- What it does: joins a water manifold to the tail plate of a robot's hull, round a sliding pipe joint.
- Datum: the pipe's axis. The pipe's end is 71 in diameter and slides lengthwise through the part.
- Tail plate: a 106 square opening round the pipe, and four holes for M8 screws from inside, 132 apart across and 60 apart in height. A rubber gasket, squeezed to 1.6, lies between plate and part and must be covered all round the opening.
- Manifold: a flat face 144 × 108, tapped M8 on a 76 square. Its O-ring recess, 75.8 in diameter, is open towards this part and must be closed by it.
- Load: 4.8 kN pulling the manifold off the hull, at 12 bar.
- Always wet. 200 a year.

Two bolt patterns have to meet in one flat piece, so this is a 10 mm plate of 304, laser-cut and tapped. It measures 156 × 120, which covers the gasket and the manifold's face.

The bore is 71.6. That leaves 0.3 all round the sliding pipe, and the plate still covers the outer 2 mm of the O-ring's recess. Four plain 9 mm holes take the manifold's screws, whose heads lie inside the hull's square opening. Four M8 threads, 10 mm long, take the screws from the tail plate.

The thrust bends the plate between the two patterns, which lie 28 apart across. Each side carries 2.4 kN × 28 mm = 67 N m. Through the two plain holes, 102 mm of width is left, and the stress is 40 MPa. The same moment runs on across the bore, where only 48 mm is left. Without any help from the manifold the stress there is 83 MPa, still well below the yield of 304.

The model, in CadQuery:

```python
"""Tail flange. Carries the manifold, which is bedded on it in flange sealant, and shuts the recess of the slip joint's O-ring."""

import cadquery as cq

SIDES = (-1, 1)  # left, right
CLEAR = {3: 3.4, 4: 4.5, 5: 5.5, 6: 6.6, 8: 9, 10: 11, 12: 13.5}
SEAL_GAP = 0.3


def corners(dx, dy, at=(0, 0)):
    return [(at[0] + a * dx / 2, at[1] + b * dy / 2) for a in SIDES for b in SIDES]


FLANGE_T = 10
FLANGE_BOLTS = corners(76, 76)
TAIL_FLANGE = (156, 120)
TAIL_BOLTS = corners(132, 60)
SLIP_D = 71


result = (
    cq.Workplane("XY")
    .rect(*TAIL_FLANGE)
    .extrude(FLANGE_T)
    .edges("|Z")
    .fillet(10)
    .faces(">Z")
    .workplane(origin=(0, 0, FLANGE_T))
    .hole(SLIP_D + 2 * SEAL_GAP)
    .pushPoints(FLANGE_BOLTS)
    .hole(CLEAR[8])
    .pushPoints(TAIL_BOLTS)
    .hole(8)
)
```
